Design the mount for a standard servo that steers a nozzle through a pushrod. It hangs under a flat deck. Measure x outward from the vehicle's axis and depth down from the deck's underside. The deck has 4.5 mm holes at x = 111 and 127, and its rim hangs 10 mm down from x = 135 outward. The servo's body is 40.4 x 20 mm and stands on end, 29.7 to 70.1 mm deep, with its middle at x = 144. Its ears have 4.4 mm holes at x = 139 and 149, 25.2 and 74.7 mm deep. The pushrod runs vertically, 28 mm beside the ears' seat and 32 mm beside the deck's two holes, and pulls or pushes with up to 125 N at x = 118, or 80 N at x = 104. Make two a year.

Steering precision depends on this part not flexing, so it is 6061 plate, 8 mm thick, profiled in one plane. All four ear threads are drilled square to that plane. Only the two M4 threads for the deck need a second direction.

The shape is a C. A 10 mm wide spine runs down the inner side, and two 10 mm fingers reach out above and below the servo, which slides in between them from outside. The gap leaves 0.3 mm at each end of the body.

The rod works 32 mm from the middle of the plate, so 125 N bends the spine with 4 N m. Together with the bending in the plate's own plane that is about 45 MPa, low for 6061. The top pad ends at x = 133, inside the deck's rim, and the upper finger passes below the rim. Inner corners have a 3.5 mm radius for the cutter.

The model, in CadQuery:

```python
"""Servo bracket. Hangs under the deck; the servo lies between its two fingers. x is the radius; y points up from the deck's underside, so depths are negative."""

import math
import cadquery as cq

SERVO_Z = 430  # the servo's output, above the floor
COLLAR_Z = 496  # top of the deck, above the floor
PITCH = {2.5: 0.45, 3: 0.5, 4: 0.7, 5: 0.8, 6: 1, 8: 1.25}  # ISO 261 coarse
CORE = {3: 2.5, 4: 3.3, 5: 4.2, 6: 5, 8: 6.8}  # tap drills
DRILL_POINT = 118
SLIP = 0.3  # gap at each end of the servo's body
COLLAR_T = 6
STRUT_PAD = 14
THREAD_M4 = 8  # depth of blind M4 threads
SERVO_R = 144
SERVO_L = 40.4
SERVO_W = 20
SERVO_AXIS = 10.1
SERVO_HOLES = (49.5, 10)
BRACKET_T, BRACKET_TOP, BRACKET_SCREW_RS = 8, (106, 133), (111, 127)
BRACKET_SPINE, BRACKET_FINGER, BRACKET_BLEND = (120, 130), 10, 3.5


def tan(angle):
    return math.tan(math.radians(angle))


def tapped(m, depth):
    """Blind threads; the tap drill goes three pitches deeper."""
    core, drill = CORE[m] / 2, depth + 3 * PITCH[m]
    return (
        cq.Workplane("XY")
        .polyline([(0, 0), (m / 2, 0), (m / 2, -depth), (core, -depth), (core, -drill), (0, -drill - core / tan(DRILL_POINT / 2))])
        .close()
        .revolve(360, (0, 0, 0), (0, 1, 0))
    )


BRACKET_DROP = COLLAR_Z - COLLAR_T - SERVO_Z

(a, b), (back, throat), edge = BRACKET_TOP, BRACKET_SPINE, SERVO_R + SERVO_W / 2
high, low = -BRACKET_DROP + SERVO_L - SERVO_AXIS + SLIP, -BRACKET_DROP - SERVO_AXIS - SLIP

# The corners of the outline that a cutter can't leave sharp.
hollow = [cq.Vector(x, y, BRACKET_T / 2) for x, y in [(back, high), (throat, low), (throat, high), (b, -STRUT_PAD)]]

bracket = (
    cq.Workplane("XY")
    .polyline([(a, 0), (a, -STRUT_PAD), (back, high), (back, low - BRACKET_FINGER), (edge, low - BRACKET_FINGER), (edge, low), (throat, low), (throat, high), (edge, high),
               (edge, high + BRACKET_FINGER), (b, -STRUT_PAD), (b, 0)])
    .close()
    .extrude(BRACKET_T)
    .edges("|Z")
    .filter(lambda e: any((e.Center() - p).Length < 0.001 for p in hollow))
    .fillet(BRACKET_BLEND)
)
bracket = (
    bracket.faces(">Z")
    .workplane(origin=(SERVO_R, -BRACKET_DROP + SERVO_L / 2 - SERVO_AXIS, 0))
    .rarray(SERVO_HOLES[1], SERVO_HOLES[0], 2, 2)
    .hole(4)  # tapped M4
)
for r in BRACKET_SCREW_RS:
    bracket = bracket.cut(tapped(4, THREAD_M4).translate((r, 0, BRACKET_T / 2)))

result = bracket
```
